This piece insulates the upper jaw of a welding electrode holder and is also the lever that the welder squeezes, with up to 300 N at x 162 (x from the nose, y up from the lower jaw's face). It encloses a brass jaw that turns 10° about x 72, y 6: the jaw's toothed strip is 12 mm wide from x 10.5 to 48, and its 4.5 mm thick tang rises behind the hinge and runs back to x 138, y 52 to 57, with three 3 mm holes through it. A spring of 12 mm diameter stands below at x 96.5 with its top at y 39.5, and bows toward the hinge on opening; the handle's cheeks leave a slot 19 mm wide that ends at x 111.5. The front sits in spatter, live metal up to 14 mm wide must stay 3 mm off flat steel, and we need 100,000 a year.

Spatter rules out plastics that melt, so this is phenolic, transfer moulded round the brass jaw. It flows through the tang's holes and locks there, with no screw in the lever's back.

The front cover is 22 mm wide, which keeps 14 mm metal 4 mm away from a flat plate. Its lower edge starts at y 3.6 and rises 4° toward the rear, so the teeth meet the rod and the brittle edge doesn't.

Behind the hinge an arm 18 mm wide cranks up over the handle and runs back to x 169, past the point where the fingers press. A web 16.4 mm wide deepens it where it passes between the cheeks and surrounds the upper half of the spring. The spring's pocket is 12.5 mm across at its floor and flares toward the hinge, to leave room for the bow. The arm's back edges are rounded by 5 mm for the hand.

CAD program (CadQuery, mm):

```python
"""Lever. Phenolic, moulded round the moving jaw."""

from math import cos, radians, sin, tan
import cadquery as cq

MOULD_DRAFT = 1.5
CAST_DRAFT = 3
CAST_R = 1.5
PIVOT = (72, 6)
PIVOT_D = 6
HUB_R, HUB_W, HUB_STOCK = 5.2, 6, 0.8
OPENING, HEEL_X = 10, (80, 87)  # degrees, until the moving jaw's heel lands on the lower jaw's body
GROOVE_DEPTH = 1.9
SPRING_X = 96.5
SPRING_FITTED = 38
POCKET_D = 12.5
POCKET_FLARE = 3
CUP_WALL = 1.5
BITE_X, BITE_CREST, BITE_SLOPE, BITE_HALF, BITE_BACK = (10.5, 48), 18, 3.5, 6, (6.3, 8.2)
TOOTH_FIRST, TOOTH_PITCH, TOOTH_COUNT, TOOTH_DEPTH = 14.2, 2.5, 13, 0.6
TANG_T, TANG_FOOT = 4.5, [(14, 3.5, 1.5), (77, 3.5, 3)]  # the heel lies between the foot and the rest
TANG = [(HEEL_X[1], 7, 3), (78.8, 22, 9), (81, 38.3, 9), (138, 52.3, 2), (137, 57.5, 2), (71.5, 44.7, 20), (67, 15, 6), (14, 12.5, 3)]
PIP_Y, PIP_W, PIP_T = (36, 45), (4.4, 6), 4  # centres the spring, and the mould holds the tang by it
KEY_D, KEY_HOLES = 3, [(20, 9.4), (74.5, 28), (122, 51.4)]  # the phenolic keys through these
COVER_HALF, NOSE_HALF, NOSE_BEVEL, NOSE_SLANT, NOSE_DROP, COVER_FULLNESS = 11, 7.2, 6.5, 17, 0.5, 1.25
UPPER_FACE, UPPER_H, UPPER_TILT, UPPER_TAPER = 3.6, 14.8, 4, (63, 70)
UPPER = [(0, 0, 0), (64.2, 0, 1), (73, 20, 0), (6, 20, 0)]
ARM_HALF, ARM_BACK_R, ARM_EDGE_R, ARM_BLEND_R, TIP_R = 9, 5, 1.6, 4, 1.5
ARM_FOOT, WEB_FOOT = 14, 20.5  # where they end between the cheeks
ARM = [(77.2, 6, 0), (89.5, 40.7, 24), (167.5, 60.1, 0), (169.5, 68.7, 0), (66.5, 46, 27), (54.6, 6, 0)]
WEB_HALF, WEB_R = 8.2, 5
WEB = [(78, WEB_FOOT, 0), (105, WEB_FOOT, 0), (105, 38.2, 10), (167.5, 56.8, 5.5), (168, 65.3, 0), (84, 44, 0)]


def slope(degrees):
    return tan(radians(degrees))


def across(x, y=0, slant=0):
    """A plane across the holder, its top leaning back by slant."""
    return cq.Plane(origin=(x, y, 0), xDir=(0, 0, -1), normal=(cos(radians(slant)), -sin(radians(slant)), 0))


def level(y, x=0):
    """A plane that faces the lever."""
    return cq.Plane(origin=(x, y, 0), xDir=(1, 0, 0), normal=(0, 1, 0))


def outline(corners):
    points = [corner[:2] for corner in corners]
    face = cq.Sketch().polygon([*points, points[0]])
    for x, y, radius in corners:
        if radius:
            face = face.vertices(cq.selectors.NearestToPointSelector((x, y, 0))).fillet(radius).reset()
    return face


def half_slab(corners, half, draft):
    """A side outline, extruded up from Z = 0."""
    return cq.Workplane("XY").placeSketch(outline(corners)).extrude(half, taper=draft)


def slab(corners, half, draft):
    """A side outline, extruded to both sides of Z = 0."""
    return half_slab(corners, half, draft).mirror("XY", union=True)


def arch(plane, half, foot, crown, fullness, steps=10):
    """A section with straight flanks from foot to 0, and a rounded back from there to crown."""
    side = []
    for i in range(steps + 1):
        t = i / steps
        start, middle, end = (1 - t) ** 2, 2 * fullness * t * (1 - t), t**2
        total = start + middle + end
        side.append((half * (start + middle) / total, crown * (middle + end) / total))
    back = side + [(-x, y) for x, y in reversed(side[:-1])]
    rise = 2 * fullness * crown
    return (
        cq.Workplane(plane)
        .moveTo(-half, 0)
        .lineTo(-half, foot)
        .lineTo(half, foot)
        .lineTo(half, 0)
        .spline(back, tangents=[(0, rise), (0, -rise)], parameters=[i / steps for i in range(len(back))], scale=False)
        .wire()
        .val()
    )


def bite_face(x):
    """The ridge of the moving jaw's face; ahead of the crest it lies on the edges of the groove that runs along the lower jaw's face."""
    return max(x - BITE_CREST, 0) * slope(BITE_SLOPE) - GROOVE_DEPTH * slope(CAST_DRAFT)


def heel_face(x):
    """The heel's underside, which lies flat on the lower jaw's body when the jaws are open."""
    return PIVOT[1] - PIVOT[1] / cos(radians(OPENING)) + (x - PIVOT[0]) * slope(OPENING)


def seam(part, *joined):
    """The edges of a part along which the solids joined in it meet."""

    def on_all(edge):
        middle = cq.Vertex.makeVertex(*edge.positionAt(0.5).toTuple())
        return all(min(face.distance(middle) for face in solid.faces().vals()) < 0.001 for solid in joined)

    return [e for e in part.edges().vals() if on_all(e)]


def jaw_casting():
    """The moving jaw as cast, with stock on both sides of the hub."""
    notches = [(TOOTH_FIRST + i * TOOTH_PITCH + side * TOOTH_DEPTH, 0 if side else TOOTH_DEPTH) for i in range(TOOTH_COUNT) for side in (-1, 0, 1)]
    face = [(x, bite_face(x) + depth, 1 if x in BITE_X else 0) for x, depth in sorted([*notches, *[(x, 0) for x in (*BITE_X, BITE_CREST)]])]
    heel = [(x, heel_face(x), 1) for x in HEEL_X]
    tang = half_slab(TANG_FOOT + heel + TANG, TANG_T / 2, CAST_DRAFT).faces(">Z").edges().fillet(0.8)
    pip = [(SPRING_X + side * PIP_W[i] / 2, PIP_Y[i], 1) for side, i in ((-1, 1), (-1, 0), (1, 0), (1, 1))]
    tang = tang.union(half_slab(pip, PIP_T / 2, CAST_DRAFT))
    bite = half_slab([*face, (BITE_X[1], BITE_BACK[1], CAST_R), (BITE_X[0], BITE_BACK[0], CAST_R)], BITE_HALF, CAST_DRAFT)
    part = tang.union(bite)
    part = part.newObject([e for e in seam(part, tang, bite) if e.positionAt(0.5).z > 0.01]).fillet(1.5)
    hub = cq.Workplane("XY").moveTo(*PIVOT).circle(HUB_R).extrude(HUB_W / 2 + HUB_STOCK, taper=CAST_DRAFT)
    return part.union(hub).mirror("XY", union=True)


def make_moving_jaw():
    stock = cq.Workplane("XY").pushPoints([(*PIVOT, side * (HUB_W / 2 + 1)) for side in (1, -1)]).box(3 * HUB_R, 3 * HUB_R, 2)
    pivot = cq.Workplane("XY").moveTo(*PIVOT).circle(PIVOT_D / 2).extrude(HUB_W, both=True)
    keys = cq.Workplane("XY").pushPoints(KEY_HOLES).circle(KEY_D / 2).extrude(HUB_W, both=True)
    return jaw_casting().cut(stock).cut(pivot).cut(keys)


def edges_along(part, corners, beyond=0.1):
    """The edges that follow a run of corners of a side outline, further than beyond from Z = 0."""
    run = cq.Wire.makePolygon([cq.Vector(x, y, 0) for x, y, _ in corners])
    return [
        e
        for e in part.edges().vals()
        if abs(e.Center().z) > beyond and all(run.distance(cq.Vertex.makeVertex(v.X, v.Y, 0)) < 0.5 for v in e.Vertices())
    ]


def lever_web():
    part = slab(WEB, WEB_HALF, MOULD_DRAFT)
    return part.newObject(edges_along(part, WEB[1:5], WEB_HALF - 0.1)).fillet(WEB_R)


def lever_outside():
    """Upper jaw cover, crank, arm and web as one solid."""
    sections = [
        (across(-0.5, 0, NOSE_SLANT), NOSE_HALF, UPPER_H - NOSE_DROP),
        (across(NOSE_BEVEL), COVER_HALF, UPPER_H),
        (across(UPPER_TAPER[0]), COVER_HALF, UPPER_H),
        (across(UPPER_TAPER[1]), ARM_HALF - 1, UPPER_H - 1),
    ]
    loft = cq.Solid.makeLoft([arch(plane, half, -2, crown, COVER_FULLNESS) for plane, half, crown in sections], True)
    cover = (
        cq.Workplane(obj=loft)
        .intersect(slab(UPPER, COVER_HALF + 1, MOULD_DRAFT))
        .rotate((0, 0, 0), (0, 0, 1), UPPER_TILT)
        .translate((0, UPPER_FACE, 0))
    )

    arm = half_slab(ARM, ARM_HALF, MOULD_DRAFT)
    arm = arm.newObject(edges_along(arm, ARM[3:], ARM_HALF - 0.1)).fillet(ARM_BACK_R)
    arm = arm.newObject(edges_along(arm, ARM[:3], ARM_HALF - 0.1)).fillet(ARM_EDGE_R)
    arm = arm.newObject(edges_along(arm, ARM[2:4])).fillet(TIP_R)
    arm = arm.mirror("XY", union=True)
    arm = arm.intersect(slab([(0, ARM_FOOT, 0), (200, ARM_FOOT, 0), (200, 80, 0), (0, 80, 0)], 2 * ARM_HALF, MOULD_DRAFT))

    part = arm.union(cover)
    part = part.newObject([e for e in seam(part, arm, cover) if e.positionAt(0.5).y > ARM_FOOT + 1]).fillet(ARM_BLEND_R)
    return part.union(lever_web())


def spring_pocket(depth=SPRING_FITTED):
    """The spring's seat in the lever; it flares toward the hinge, where the spring bows as the jaws open."""
    floor, wide, flare = CUP_WALL + SPRING_FITTED, POCKET_D / 2 + depth * slope(1), depth * slope(POCKET_FLARE) / 2
    return (
        cq.Workplane(level(floor, SPRING_X))
        .circle(POCKET_D / 2)
        .workplane(offset=-depth)
        .center(-flare, 0)
        .ellipse(wide + flare, wide)
        .loft()
    )


result = lever_outside().cut(spring_pocket()).cut(make_moving_jaw())
```
